Top closure for a small two-blade rotor; four per aircraft, so 800,000 a year. It keeps two swinging blades on their pivots and steadies the pivots' upper ends.

Heights are along the rotor axis from the arm's upper face. The lower hub has a central column 6 x 7 mm, flat on top at 9.4. On each side, 6.5 mm from the axis, a 2.5 mm ABS post rises from 6.6 to 10.4. The blade eyes, radius 3.2, lie between 6.7 and 9.3 and must stay free. One central 1.4 mm tapping screw holds everything from above; its head is 2.7 mm across and 1.16 high. The rear arms fold first: their rotors swing in below the open front arms, whose undersides lie at 12.0, and come to rest under the nose, at 13.8.

The rotor turns at up to 8,000 rpm, and each blade pulls its post outward with 9 N. Users take the piece off to change a blade, and fingers will touch it.

The cap is a flat ABS injection moulding, 20.6 x 7.4 mm in plan, which covers both blade eyes. Its underside lies at 9.4 and bottoms on the column. Tightening the screw therefore can't pinch the blades, which keep 0.1 mm of room.

Blind holes of 2.62 mm take the posts with 0.06 mm of play all round. Each post therefore stands alone against the 9 N until its tip has moved that far; only then does the cap hold it too. The post can bear this: the pull acts halfway up the eye, 1.4 mm above the post's foot, and 12.6 N·mm on a 2.5 mm round gives 8 MPa, where ABS yields near 40. The holes end at 10.5, 0.1 mm above the posts, so the posts never carry the clamping force. Being blind, they also leave a closed top.

The thickness of 2.2 mm comes from the screw. Its head sits in a 2.9 mm counterbore, 1.3 mm deep, and is fully sunk, with 0.9 mm of plastic under it on top of the column. The top at 11.6 clears the front arms by only 0.4 mm as a rear rotor swings in below them, so the cap can't grow thicker; it clears the folded nose by 2.2 mm. The upper edges are rounded by 0.4 mm for fingers, and the sides have 2° of draft.

The model, in build123d:

```python
"""Hub cap."""

import math
from build123d import *

DRAFT = 1.0
RIB_DRAFT = 0.6
GAP = 0.1  # between fixed mouldings
SMALL_CLEAR = 1.6
SMALL_SINK = 2.9
HUB_L, HUB_W, HUB_R = 20.6, 7.4, 3
CAP_Z = (9.4, 11.6)
PIVOT_X, PIVOT_D, PIVOT_TOP = 6.5, 2.5, 10.4
HUB_SCREW_Z = 10.3
Z = Vector(0, 0, 1)
BOTH = (1, -1)


def tan(degrees):
    return math.tan(math.radians(degrees))


def oblong(x0, x1, y0, y1, r=0):
    return [(x1, y0, r), (x1, y1, r), (x0, y1, r), (x0, y0, r)]


def outline(points, inset=0):
    """A face from anticlockwise corners (x, y, radius), drawn inset inside them."""
    corners, radii = [], []
    for a, b, c in zip(points[-1:] + points[:-1], points, points[1:] + points[:1]):
        u, v = (Vector(*b[:2]) - Vector(*a[:2])).normalized(), (Vector(*c[:2]) - Vector(*b[:2])).normalized()
        corners.append(Vector(*b[:2]) + Z.cross(u + v) * (inset / (1 + u.dot(v))))
        radii.append(max(b[2] - inset, min(b[2], 2.6)) if len(b) > 2 and b[2] else 0)
    with BuildSketch() as sketch:
        Polygon(*corners, align=None)
        for corner, r in zip(corners, radii):
            if r:
                fillet(sketch.vertices().sort_by_distance(corner)[0], r)
    return sketch.face()


def prism(face, z0, z1, angle=DRAFT, at=None):
    """The face extruded from z0 to z1, narrowing by the draft angle on its way; it has its own size at the height at."""
    at, way = z0 if at is None else at, Z * math.copysign(1, z1 - z0)
    with BuildPart() as solid:
        extrude(Pos(0, 0, z0) * face, amount=abs(z1 - z0), dir=way)
        if angle:
            draft([f for f in solid.faces() if abs(f.normal_at().Z) < 0.5], Plane((0, 0, at), z_dir=way), angle)
    return solid.solid()


def peg(at, d, root, tip, angle=RIB_DRAFT):
    """A boss, or the core of a hole, along z; d holds at the tip."""
    plane = Plane((*at, root), z_dir=Z * math.copysign(1, tip - root))
    high = abs(tip - root)
    return Solid.make_cone(d / 2 + high * tan(angle), d / 2, high, plane) if angle else Solid.make_cylinder(d / 2, high, plane)


def bore(at, d, mouth, end, lead=0.2):
    """A parallel hole along z, with a lead-in at its mouth."""
    way = math.copysign(1, end - mouth)
    return peg(at, d, mouth, end, 0) + peg(at, d - 0.1, mouth, mouth + way * (lead + 0.05), 45)


def hub_plan():
    return outline(oblong(-HUB_L / 2, HUB_L / 2, -HUB_W / 2, HUB_W / 2, HUB_R))


with BuildPart() as part:
    add(prism(hub_plan(), *CAP_Z, 2))
    fillet(part.faces().sort_by(Axis.Z)[-1].edges(), 0.4)
    add([bore((side * PIVOT_X, 0), PIVOT_D + 0.12, CAP_Z[0], PIVOT_TOP + GAP) for side in BOTH], mode=Mode.SUBTRACT)
    with Locations((0, 0, CAP_Z[1])):
        CounterBoreHole(SMALL_CLEAR / 2, SMALL_SINK / 2, CAP_Z[1] - HUB_SCREW_Z)

result = part.part
```
